- Closes the rear of the electronics space between a robot's deck and its lid, and supports the lid there.
- Datum: deck top, at the middle of the wheel axis; x left, y rearward, mm.
- Lid underside at z = 63. Lid screws, M4 from above: (±60, 199.4).
- Deck has tapped M4 holes at (0, 186.5) and (±104.6, 141.4), reached from above with the lid off.
- The front wall's sides end at (±162, 98), with flanges turned inward top and bottom.
- The deck ends at y = 215.5.
- A stop button with a 30 mm head stands on the deck at (−141, 178) and needs finger room.
- Four equipment pillars, 8 mm across flats, the rearmost at (±56, 170).
- Load: lid and fittings under 2 kg, plus a leaning hand. 30 a year.

The stop button decides the plan. A square rear corner would enclose it, so the wall runs diagonally from (±162, 99.5) to (±86, 210) and straight across the back. The button's head then has 12 mm of free space beside it.

One strip of 1.9 mm 5052-H32, laser-cut and folded, makes all three sides. This alloy takes the 2 mm inside radius. Flanges at top and bottom stiffen the strip and carry the screws.

The foot flange is 30 mm wide and the top one only 17. A deck screw 23.5 mm in from the wall is therefore clear of the upper flange, and a key reaches it straight from above. At the rear the foot ends at y = 180, more than 5 mm from the pillars. The top flange has holes for two pressed-in M4 nuts, because 1.9 mm is too thin to tap.

The flange ends are cut back at 35 degrees where they meet the front wall's flanges. The foot holes are 5 mm, to take up folding error.

The part in FreeCAD (millimetres):

```python
"""Rear tier wall."""

import math
import FreeCAD as App
import Part
from FreeCAD import Vector

THIN = 1.9
STOUT = 3.04
BEND_R = {THIN: 2, STOUT: 4}
CLEAR = {3: 3.4, 4: 4.5, 5: 5.5, 6: 6.6}  # ISO 273 medium
CLINCH = {4: (5.4, 7.9), 5: (6.4, 8.7)}  # self-clinching nuts: shank, body
FACET_TURN = 15
TIER_HALF = 162
TIER_SIDE_END = 99
TIER_REAR = 210
TIER_REAR_HALF = 86
TIER_H = 63
TIER_FOOT, TIER_FOOT_SCREW, TIER_LIP, TIER_LIP_SCREW = 30, 23.5, 17, 10.6
UP = Vector(0, 0, 1)


def sides(plan):
    return list(zip(plan, plan[1:]))


def beside(a, b, inward=0.0, part=0.5):
    """The point so far along the side from a to b, and so far inside it."""
    run = b - a
    return a + run * part + Vector(-run.y, run.x, 0).normalize() * inward


def disc(d, z0, z1, at):
    """Round bores between two heights."""
    return [Part.makeCylinder(d / 2, z1 - z0, Vector(p.x, p.y, z0)) for p in at]


def corners(solid, points):
    """The upright edges that stand on the given points of the plan."""
    return [e for e in solid.Edges
            if any(math.hypot(e.CenterOfMass.x - p.x, e.CenterOfMass.y - p.y) < 0.01 for p in points)]


def outer_r(t):
    return BEND_R[t] + t


def polygon_face(points):
    return Part.Face(Part.makePolygon(points + points[:1]))


def wall(plan, t, z0, z1):
    """An upright strip of sheet whose outer face is folded along the plan."""
    inner = [beside(*plan[:2], t, 0)]
    for a, b, c in zip(plan, plan[1:], plan[2:]):
        mitre = beside(a, b, 1, 1) + beside(b, c, 1, 0) - b * 2
        inner.append(b + mitre * (2 * t / mitre.Length**2))
    inner.append(beside(*plan[-2:], t, 1))
    strip = polygon_face([p + UP * z0 for p in plan + inner[::-1]]).extrude(UP * (z1 - z0))
    if len(plan) > 2:
        strip = strip.makeFillet(BEND_R[t], corners(strip, inner[1:-1]))
        strip = strip.makeFillet(outer_r(t), corners(strip, plan[1:-1]))
    return strip


def flange(a, b, z, t, width, top, relief=(3, 3), mitre=(0, 0)):
    """A flange folded inward from the top or bottom of the wall from a to b; z is its outer face."""
    r, way, length = outer_r(t), 1 if top else -1, (b - a).Length
    along = (b - a).normalize()
    outward = Vector(along.y, -along.x, 0)
    centre = beside(a, b, r, relief[0] / length) + UP * (z - way * r)

    def on_bend(radius, angle):
        turn = math.radians(angle)
        return centre + outward * (radius * math.cos(turn)) + UP * (way * radius * math.sin(turn))

    bend = Part.Face(Part.Wire([
        Part.Arc(on_bend(r, 0), on_bend(r, 45), on_bend(r, 90)).toShape(),
        Part.LineSegment(on_bend(r, 90), on_bend(r - t, 90)).toShape(),
        Part.Arc(on_bend(r - t, 90), on_bend(r - t, 45), on_bend(r - t, 0)).toShape(),
        Part.LineSegment(on_bend(r - t, 0), on_bend(r, 0)).toShape(),
    ])).extrude(along * (length - sum(relief)))

    tips = [gap + (width - r) * math.tan(math.radians(angle)) for gap, angle in zip(relief, mitre)]
    flat = polygon_face([p + UP * z for p in (
        beside(a, b, r, relief[0] / length),
        beside(a, b, r, 1 - relief[1] / length),
        beside(a, b, width, 1 - tips[1] / length),
        beside(a, b, width, tips[0] / length),
    )]).extrude(UP * (-way * t))
    return [bend, flat]


def mitres(plan, end=0):
    """Half the turn at both ends of each side of an open plan."""
    turns = [math.degrees((b - a).getAngle(c - b)) / 2 for a, b, c in zip(plan, plan[1:], plan[2:])]
    return sides([end, *turns, end])


def both_sides(points):
    return [Vector(side * x, y, 0) for side in (1, -1) for x, y in points]


plan = [
    Vector(TIER_HALF, TIER_SIDE_END + 0.5, 0),
    Vector(TIER_REAR_HALF, TIER_REAR, 0),
    Vector(-TIER_REAR_HALF, TIER_REAR, 0),
    Vector(-TIER_HALF, TIER_SIDE_END + 0.5, 0),
]
foot_screws = [beside(a, b, TIER_FOOT_SCREW) for a, b in sides(plan)]
lid_screws = both_sides([(60, TIER_REAR - TIER_LIP_SCREW)])
end_mitre = 35

flanges = []
for (a, b), mitre in zip(sides(plan), mitres(plan, end_mitre)):
    relief = [3 if angle > FACET_TURN else 1.5 for angle in mitre]
    flanges += flange(a, b, 0, THIN, TIER_FOOT, False, relief, mitre)
    flanges += flange(a, b, TIER_H, THIN, TIER_LIP, True, relief, mitre)

tier = wall(plan, THIN, outer_r(THIN), TIER_H - outer_r(THIN))
tier = tier.multiFuse(flanges).removeSplitter()
holes = disc(CLEAR[4] + 0.5, 0, THIN, foot_screws)
holes += disc(CLINCH[4][0], TIER_H - THIN, TIER_H, lid_screws)

result = tier.cut(holes)
Part.show(result)
```
